Index fingers work two keys on the far edge of a drone's remote, one at each end. One shape should serve both ends, turned over by 180° about its stroke.

Positions are from the centre of the key's window, on the wall's outer surface.
- Window: 22 mm long and 6.9 mm high, with 1.7 mm corners; wall 1.4 mm.
- The case's rounded corner begins 6 mm outboard of the centre, so the wall's inside is straight only up to there.
- The switch's plunger is 3.4 mm across and ends 4.7 mm inside the wall's outer surface. It lies 1.2 mm above the window's centre at both ends of the remote, and travels 0.3 mm.
- The key is laid in as the two halves of the case close, and must not come out.
- Fingers should find it by touch; up to 5 mm may stand out.
- Yearly need: 100,000.

Turning the key over puts the plunger 1.2 mm above its middle at one end of the remote and 1.2 mm below at the other. The part that presses it is therefore an upright rib, 4.2 mm high and 1 mm thick, which covers the plunger's centre either way. One mould makes both keys.

The key is a cup in ABS with 1.2 mm walls, drawn along its stroke, so the mould needs no slides. The rib also divides the cup and stiffens its face. The outside fits the window with about 0.5 mm to spare in all, and bulges to 3.6 mm proud in the middle, where the finger lands.

A flange behind the wall holds it in. It is 8.8 mm high, and is shifted 2.8 mm inboard so that it ends about 6 mm outboard of the centre, where the case begins to curve. A flange centred on the key would run into that corner.

The part in CadQuery (millimetres):

```python
"""Shoulder key. The right one, about the middle of its window's x and z; the left one is the same, turned over.

y runs outward from the middle of the remote: the wall's outer surface is at y = 39.5. +x points outboard.
"""

import math
import cadquery as cq

DRAFT = 0.7
INSIDE_RADIUS = 0.5
KEY_PLAY = 0.3
REMOTE = (154, 79)
CASE_WALL = 1.4
SIDE_SWITCH = (7.2, 6, 4, 3.4)
SWITCH_STANDS = 1.4
SIDE_SWITCH_Y = 29.4
SHOULDER_KEY = (21.5, 6.4)
SHOULDER_CURVE = [(-11, 40.8), (-6, 42.6), (0, 43.1), (6, 42.7), (11, 40.9)]


def tan(degrees):
    return math.tan(math.radians(degrees))


def block(length, width, root, tip, corner=0, draft=DRAFT, x=0):
    """A rib, pad or pocket along y: length (z) by width (x) at its tip, wider toward its root."""
    grow = abs(tip - root) * tan(draft)
    outline = cq.Sketch().rect(length + 2 * grow, width + 2 * grow)
    if corner:
        outline = outline.vertices().fillet(corner + grow).reset()
    plane = cq.Plane(origin=(x, root, 0), xDir=(0, 0, 1), normal=(0, tip - root, 0))
    return cq.Workplane(plane).placeSketch(outline).extrude(abs(tip - root), taper=draft)


def shoulder_key_body(inset):
    inside = REMOTE[1] / 2 - CASE_WALL - KEY_PLAY - 1.3
    body = block(
        SHOULDER_KEY[1] - 0.15 - 2 * inset,
        SHOULDER_KEY[0] - 0.15 - 2 * inset,
        inside - inset,
        44,
        corner=1.7 - inset * 0.8,
    )
    profile = (
        cq.Workplane("XY")
        .spline([(x, y - inset) for x, y in SHOULDER_CURVE])
        .lineTo(SHOULDER_CURVE[-1][0], 30)
        .lineTo(SHOULDER_CURVE[0][0], 30)
        .close()
        .extrude(5, both=True)
    )
    return body.intersect(profile)


wall = REMOTE[1] / 2 - CASE_WALL - KEY_PLAY - 0.15
rib_tip = SIDE_SWITCH_Y + SIDE_SWITCH[2] + SWITCH_STANDS
rib = block(SHOULDER_KEY[1], 1, 44, rib_tip)  # it presses the switch
pockets = (
    shoulder_key_body(1.2)
    .cut(rib)
    .edges()
    .filter(lambda e: e.Center().y > wall and (e.Center().y > 39 or abs(e.Center().x) < 1))
    .fillet(INSIDE_RADIUS)
)
key = (
    shoulder_key_body(0)
    .union(block(SHOULDER_KEY[1] + 2.4, SHOULDER_KEY[0] - 3.6, wall, wall - 1.15, corner=1, draft=0, x=-2.8))
    .cut(pockets)
    .union(block(SHOULDER_KEY[1] - 2.2, 1, wall, rib_tip))
)

result = key
```
